A robot's leg ends in a bare plastic toe that would slip and click on a hard floor. Please design what goes over it.

The leg ends in an upright acrylic plate, 3 mm thick. Heights are measured down from its ankle screws. At 14 mm the plate is 32 mm wide, and it narrows evenly to 16 mm at 21 mm. There it steps in to a toe 8 mm wide, which tapers to 4.5 mm at its end, 26 mm down. The step's inner corners have a 1.5 mm radius. The floor contact should lie 30 mm down.

The foot presses with up to 12 N and meets the floor at changing angles as the leg swings. It must stay on when the leg is lifted and shaken. Dry floors indoors; 3,000 a year.

Grip and quiet call for rubber. I use natural rubber, pressed in a mould whose core carries a blade shaped like the toe.

The floor angle changes through each step, so the pad ends in a ball of 4.5 mm radius, and contact stays nearly in one place. The ball's centre is 25.5 mm down, which puts the floor at 30 and leaves 4 mm of rubber under the toe.

The toe's tip alone would press with 12 N on 4.5 × 3 mm, or 0.9 MPa. At 21 mm the pad is 14 mm wide, so the plate's shoulders bear too, and the pressure falls to about 0.3 MPa.

Above the shoulders two cheeks, each 3.3 mm thick and 16 mm wide, reach up to 13 mm. They clasp the plate's faces and give contact cement an area that holds in shear when the leg shakes. The cement must be water-based, and dry on both faces before they meet: the solvents in ordinary contact cement can craze and crack the acrylic.

CAD program (CadQuery, mm):

```python
"""Foot pad."""

import cadquery as cq

FLANGE_Z = 16
SHEET = 3
FRAME_TIP = 14
FOOT_TOP = 11
TOE_ROOT, TOE_END, TOE_WIDE, TOE_FILLET = 21, 26, (8, 4.5), 1.5  # inside the pad
PAD_TOP, PAD_WIDE, PAD_NOSE, PAD_THICK, PAD_BALL, PAD_BALL_R = 13, 16, 14, 9.2, 25.5, 4.5


def flipped(points):
    """An outline's mirror image across the y axis, in the same sense."""
    return [(-x, y) for x, y in reversed(points)]


def foot_plate():
    """The foot plate without its tabs and slots: z runs up from the ankle screws."""
    side = [(TOE_WIDE[1] / 2, -TOE_END), (TOE_WIDE[0] / 2, -TOE_ROOT), (PAD_WIDE / 2, -TOE_ROOT), (FLANGE_Z, -FRAME_TIP), (FLANGE_Z, FOOT_TOP)]
    root = TOE_WIDE[0] / 2 + 1
    return (
        cq.Workplane("XZ")
        .polyline(side + flipped(side))
        .close()
        .extrude(SHEET / 2, both=True)
        .edges("|Y")
        .edges(cq.selectors.BoxSelector((-root, -SHEET, -TOE_ROOT - 0.5), (root, SHEET, -TOE_ROOT + 0.5)))
        .fillet(TOE_FILLET)
    )


def pad_outside():
    """The foot pad before its slot is cut: z runs up the foot plate from the ankle screws."""
    nose = (
        cq.Workplane("XY")
        .workplane(offset=-PAD_BALL)
        .slot2D(PAD_THICK + 0.6, PAD_THICK)
        .workplane(offset=PAD_BALL - TOE_ROOT)
        .slot2D(PAD_NOSE, PAD_THICK)
        .loft()
    )
    body = (
        cq.Workplane("XY")
        .workplane(offset=-TOE_ROOT)
        .rect(PAD_WIDE, PAD_THICK + 0.4)
        .extrude(TOE_ROOT - PAD_TOP)
        .edges("|Z")
        .fillet(2)
    )
    ball = cq.Workplane("XY").sphere(PAD_BALL_R).translate((0, 0, -PAD_BALL))
    return nose.union(body).union(ball)


result = pad_outside().cut(foot_plate())
```
